Two alike covers, front and rear, close the top of our robot (2,000 a year). They must come off with the load plate in place.

From the robot's centre on the floor, front half:
- body side at z = 200: 911 × 629 mm overall, ends bowed to 682 mm, corners 100 mm; deck at z = 228;
- load plate: underside at z = 233, 820 × 584 mm, ends bowed to 500 mm;
- lift opening in the deck: 460 × 402 mm, corners 43 mm, shared by both covers;
- wheel housing: radius 121.5 mm about an axle at z = 100, x = 0;
- M5 seats at z = 200: (235, ±302) and (400, ±146);
- front panel: top edge at z = 199.5, inner face 5 mm inside the body's surface. Blows on its stop button push it inward, so its top needs backing.

People may lean on the cover.

A rounded shoulder running into a flat deck, 2,000 times a year from one shape, suits a moulding in PC-ABS. The wall is 3 mm. The cover stops 0.5 mm short of mid-length, which leaves a 1 mm seam between the two.

Removal decides the details. There are 5 mm between deck and plate, so the cover can rise 4 mm and slide out lengthwise. The lift opening is open toward the seam, so nothing catches there. All four seats lie outside the plate's outline. A tapered well of 10.6 mm leads down to each, with a 3 mm floor and a 6 mm hole, so a driver reaches the screws from above.

Four lips, 44 mm wide and 2 mm thick, hang 4 mm below the edge and stand 0.5 mm behind the front panel. They back it against a blow, and are just short enough to lift clear. The side is cut out to 122 mm radius round the wheel housing. The sprue goes on the deck, where the plate hides its mark.

CAD program (CadQuery, mm):

```python
"""Top cover."""

import math
import cadquery as cq

SHELL_PLAN = (463, 322, 690, 108)
DECK_PLAN = (410, 291, 600, 84)
SKIRT_TOP = 75
BAND_TOP = 200
DECK = 228
LEAN = 3.5
WALL = 3
SEAM = 0.5
FASCIA_INSET = 2
ARCH_R = 122
SIDE_POST, END_POST, COVER_WELL = (235, 302), (400, 146), 10.6  # sunk screws outside the plate's outline: the covers slide out from under it
LIP, LIP_Y = (2, 4, 44), (92, 240)  # thick, deep, wide: they back the top edge of a fascia against a blow on its stop button
DECK_OPENING = (230, 201, 43)  # half length, half width, corner radius
WHEEL_D = 200
AXLE = WHEEL_D / 2


def polar(radius, angle, about=(0, 0)):
    return about[0] + radius * math.cos(math.radians(angle)), about[1] + radius * math.sin(math.radians(angle))


def mirrored(points):
    return [(x, k * y) for x, y in points for k in (1, -1)]


def slope(angle):
    return math.tan(math.radians(angle))


def plan_arcs(size, inset=0):
    """The tip of a plan, the point where its bow meets the corner, the middle of the corner, and the point where the corner meets the side."""
    length, width, bow, corner = (v - inset for v in size)
    angle = math.degrees(math.asin((width - corner) / (bow - corner)))
    centre = polar(bow - corner, angle, (length - bow, 0))
    return (length, 0), polar(bow, angle, (length - bow, 0)), polar(corner, (angle + 90) / 2, centre), (centre[0], width)


def plan(size, inset=0, z=0):
    (length, _), (bx, by), (mx, my), (sx, sy) = plan_arcs(size, inset)
    return (
        cq.Workplane("XY", origin=(0, 0, z))
        .moveTo(sx, -sy)
        .threePointArc((mx, -my), (bx, -by))
        .threePointArc((length, 0), (bx, by))
        .threePointArc((mx, my), (sx, sy))
        .lineTo(-sx, sy)
        .threePointArc((-mx, my), (-bx, by))
        .threePointArc((-length, 0), (-bx, -by))
        .threePointArc((-mx, -my), (-sx, -sy))
        .close()
    )


def arch(radius):
    """A wheel arch through the whole width; its legs flare for draft."""
    x, z = polar(radius, 3, (0, AXLE))
    return (
        cq.Workplane("XZ")
        .moveTo(x, z)
        .threePointArc((0, AXLE + radius), (-x, z))
        .lineTo(-x - z * slope(3), 0)
        .lineTo(x + z * slope(3), 0)
        .close()
        .extrude(400, both=True)
    )


def shoulder(inset):
    """The rounded shoulder and flat deck of the whole body, so far under the surface."""
    rim = [v - (BAND_TOP - SKIRT_TOP) * slope(LEAN) - inset for v in SHELL_PLAN]
    deck = [v - inset * 0.15 for v in DECK_PLAN]
    turns = [polar(1, a) for a in range(10, 81, 14)]
    (c0, s0), (c1, s1) = turns[0], turns[-1]
    sections = [
        plan(
            [a + (b - a) * (c0 - c) / (c0 - c1) for a, b in zip(rim, deck)],
            z=BAND_TOP + (DECK - inset - BAND_TOP) * (s - s0) / (s1 - s0),
        ).val()
        for c, s in turns
    ]
    return cq.Workplane(obj=cq.Solid.makeLoft(sections))


COVER_POSTS = mirrored([SIDE_POST, END_POST])


def at_posts(shape, z):
    return (
        cq.Workplane("XY", origin=(0, 0, z))
        .pushPoints(COVER_POSTS)
        .eachpoint(lambda loc: shape.moved(loc), True)
    )


low, behind = BAND_TOP - LIP[1], (BAND_TOP - SKIRT_TOP) * slope(LEAN) + FASCIA_INSET + WALL + SEAM
lips = (
    plan(SHELL_PLAN, behind - (DECK - low) * slope(1), DECK)
    .extrude(low - DECK, taper=1)
    .cut(plan(SHELL_PLAN, behind + LIP[0], low).extrude(DECK - low, taper=1))
    .intersect(
        cq.Workplane("XY", origin=(0, 0, DECK))
        .pushPoints([(400, k * y) for y in LIP_Y for k in (1, -1)])
        .rect(160, LIP[2])
        .extrude(low - DECK, taper=1)
    )
)
lip_ends = (
    cq.Workplane("XY", origin=(0, 0, low))
    .box(1000, 1000, LIP[1], centered=(True, True, False))
    .intersect(lips)
)
cups = at_posts(cq.Solid.makeCone(COVER_WELL / 2 + 2, COVER_WELL / 2 + 2.6, 30), BAND_TOP - 1)

length, width, corner = DECK_OPENING
deck_opening = (
    cq.Workplane("XY", origin=(0, 0, BAND_TOP))
    .box(2 * length, 2 * width, 40, centered=(True, True, False))
    .edges("|Z")
    .fillet(corner)
)

cover = (
    shoulder(0)
    .cut(shoulder(WALL).cut(lips).cut(cups))
    .union(lip_ends)
    .intersect(cq.Workplane("XY", origin=(SEAM, 0, 0)).box(600, 1000, 300, centered=(False, True, False)))
    .cut(arch(ARCH_R))
    .cut(deck_opening)
    .cut(at_posts(cq.Solid.makeCylinder(3, WALL), BAND_TOP))
    .cut(at_posts(cq.Solid.makeCone(COVER_WELL / 2, COVER_WELL / 2 + 0.6, 30), BAND_TOP + WALL))
)

result = cover
```
